- Keeps a wheel on its hub on a combat robot, and is the first thing to touch a wall in a side ram.
- Datum: the hub's outer end face, 15.4 mm across with a 0.5 mm chamfer and a 9.5 mm bore.
- The wheel's plastic boss ends 0.2 mm behind that face. It lies in a round recess 31 mm across, whose rim is 4.1 mm in front of the face.
- An M5 countersunk screw, with a 90° head 9.6 mm across, passes through into the spindle. Its head must not stand out.
- Load: 2,600 N inward on the outer face.
- Required: two a year.

Turned from round bar in 6061-T6, this is a plain disc, 25.4 mm across and 4.8 mm thick. It drops into the 31 mm recess with 2.8 mm all round. It overlaps the plastic boss by 5 mm, so the wheel can't work its way off the hub.

The thickness makes room for the screw. A 90° countersink of 9.6 mm sinks the head flush and is about 2 mm deep. Some 2.7 mm of metal stays under it, round a 5.5 mm clearance hole.

In a ram the disc passes the blow to the hub's end. That ring, from 9.5 to 14.4 mm across, has 92 mm², so the pressure is about 28 MPa. The outer rim has a 0.5 mm chamfer. The back is faced after parting, so that it sits square on the hub.

The part in FreeCAD (millimetres):

```python
"""Hub washer."""

import FreeCAD as App
import Part
from FreeCAD import Vector

HUB_CHAMFER = 0.5
WASHER_DIAMETER, WASHER_THICKNESS, WASHER_HOLE, WASHER_COUNTERSINK = 25.4, 4.8, 5.5, 9.6

washer = Part.makeCylinder(WASHER_DIAMETER / 2, WASHER_THICKNESS)
top_edges = [e for e in washer.Edges if e.CenterOfMass.z > WASHER_THICKNESS - 0.01]
washer = washer.makeChamfer(HUB_CHAMFER, top_edges)

washer = washer.cut(Part.makeCylinder(WASHER_HOLE / 2, WASHER_THICKNESS + 2, Vector(0, 0, -1)))
# 90 degree countersink: the full cone is as deep as its radius
sink_radius = WASHER_COUNTERSINK / 2
washer = washer.cut(
    Part.makeCone(0, sink_radius, sink_radius, Vector(0, 0, WASHER_THICKNESS - sink_radius))
)

result = washer
Part.show(result)
```
